36,000 of these are needed a year, to close the mouths of a motor's stator slots.
- Keeps 48 varnished wires from springing out toward a rotor whose surface is at radius 29.5; the stator's bore is at 30.
- Slot: mouth 2.2 mm wide; behind it, at radius 31.3, the slot is 5.4 mm wide, and each flank opens by 7.5°.
- The flanks are lined with 0.25 mm paper up to radius 31.3. The lining stands 3 mm out of a 114 mm stack at each end.
- 460 V between wire and iron: at least 3 mm of surface path round the edge of the lining.
- It slides in endwise together with the coil. Up to 155 °C.

A flat strip would close the mouth, but wire could creep round its edge to the iron by a very short way. So I cup it: a back across the mouth and two legs that lie inside the lining. The legs reach from radius 31.3 to 34.8, which makes the path 3.5 mm.

The material is aramid paper, 0.35 mm thick, cut like card and creased hot. It insulates at 155 °C, takes varnish, and is stiff enough in this shape to be pushed in endwise. The back is 4.9 mm wide against a 2.2 mm mouth, so it can't be pressed out toward the rotor. The legs open with the flanks to 5.8 mm, and the outer corners have a 0.7 mm radius.

At 120 mm it ends flush with the lining at both ends, so the insulation stays closed where the wires leave the stack.

The model, in build123d:

```python
"""Slot wedge."""

import math
from build123d import *

SHEET_T = 0.5
SHEETS = 228
STACK_L = SHEETS * SHEET_T
SLOTS = 24
SLOT_PITCH = 360 / SLOTS
TOOTH_W = 2.8
SLOT_FROM = 31.3
SLOT_TO = 45
PAPER_T = 0.25
LINER_CUFF = 3
WEDGE_T = 0.35
WEDGE_LAP = 3.5  # the wedge's legs lie inside the liner's, so that the way from wire to iron is this long


def slot_half(u, inset=0):
    """Half the width of a slot at u from the axis, between parallel teeth."""
    a = math.radians(SLOT_PITCH / 2)
    return u * math.tan(a) - (TOOTH_W / 2 + inset) / math.cos(a)


def wedge_cup(inset=0, end=SLOT_FROM + WEDGE_LAP):
    """The outline of a wedge in its liner on +X, less inset on its back and legs."""
    start, flank = SLOT_FROM + inset, PAPER_T + inset
    with BuildSketch() as cup:
        Polygon((start, -slot_half(start, flank)), (end, -slot_half(end, flank)), (end, slot_half(end, flank)), (start, slot_half(start, flank)), align=None)
        fillet(cup.vertices().group_by(Axis.X)[0], 2 * WEDGE_T - inset)
    return cup.sketch


with BuildPart() as wedge:
    with BuildSketch(Plane.XY.offset(-LINER_CUFF)):
        add(wedge_cup())
        add(wedge_cup(WEDGE_T, SLOT_TO), mode=Mode.SUBTRACT)
    extrude(amount=STACK_L + 2 * LINER_CUFF)

result = wedge.part
```
